A 200 g battery is strapped down on the top deck of an acrobatic aircraft. Its rear end needs a grippy rest that stays on the deck when the battery comes off.

Take the rest's centre as datum, sizes in mm. The deck is flat and 32 wide here. It has three slots along the craft, each 3 wide, which must stay open: one 19 long at (0, 1) and two 11 long at (±6, 1.5). Screw heads elsewhere under the battery stand 1.65 above the deck, and the battery's soft wrapping mustn't touch them.

In hard manoeuvres the battery pulls with up to 15 N in any direction. Expect dust and grit. 1,500 a year.

Grip and a soft face call for rubber, and a flat shape suits a die: the pad is cut from self-adhesive sheet in one stroke, slots included. The adhesive keeps it on the deck.

The sheet is 3 mm thick. That holds the battery 1.35 mm above the 1.65 mm screw heads, which leaves something for the squeeze of the strap.

The outline is a long hexagon, 27 mm wide and about 32 mm long. It stays 2.5 mm inside the deck's edges, where fingers and straps would otherwise peel it. Corners are rounded to 1 mm for the same reason.

The three slots repeat those of the deck at full size. The strips between them are 3 mm wide, as wide as the sheet is thick, so they hold their shape when the backing is pulled off.

The part in build123d (millimetres):

```python
"""Rear pad."""

from build123d import *

PAD_T = 3
PAD_R = 16
PAD_W = 27
PAD_SLOTS = [(0, 1, 19), (-6, 1.5, 11), (6, 1.5, 11)]  # across, along, length
PAD_SLOT_W = 3


def outline(corners, plane=Plane.XY):
    """A face from corners (x, y) or (x, y, radius)."""
    area = sum(a[0] * b[1] - b[0] * a[1] for a, b in zip(corners, corners[1:] + corners[:1]))
    with BuildSketch() as sketch:
        Polygon(*[c[:2] for c in corners[::1 if area > 0 else -1]], align=None)
        for x, y, radius in (c for c in corners if len(c) > 2):
            fillet(sketch.vertices().sort_by_distance((x, y, 0))[0], radius)
    return plane * sketch.sketch


def both_sides(half):
    return half + [(-c[0], *c[1:]) for c in half[::-1] if c[0]]


with BuildPart() as pad:
    extrude(outline(both_sides([(0, -PAD_R, 1), (PAD_W / 2, -PAD_R / 2, 1), (PAD_W / 2, PAD_R / 2, 1), (0, PAD_R, 1)])), PAD_T)
    with BuildSketch():
        for x, y, length in PAD_SLOTS:
            with Locations((x, y)):
                SlotOverall(length, PAD_SLOT_W, rotation=90)
    extrude(amount=PAD_T, mode=Mode.SUBTRACT)

result = pad.part
```
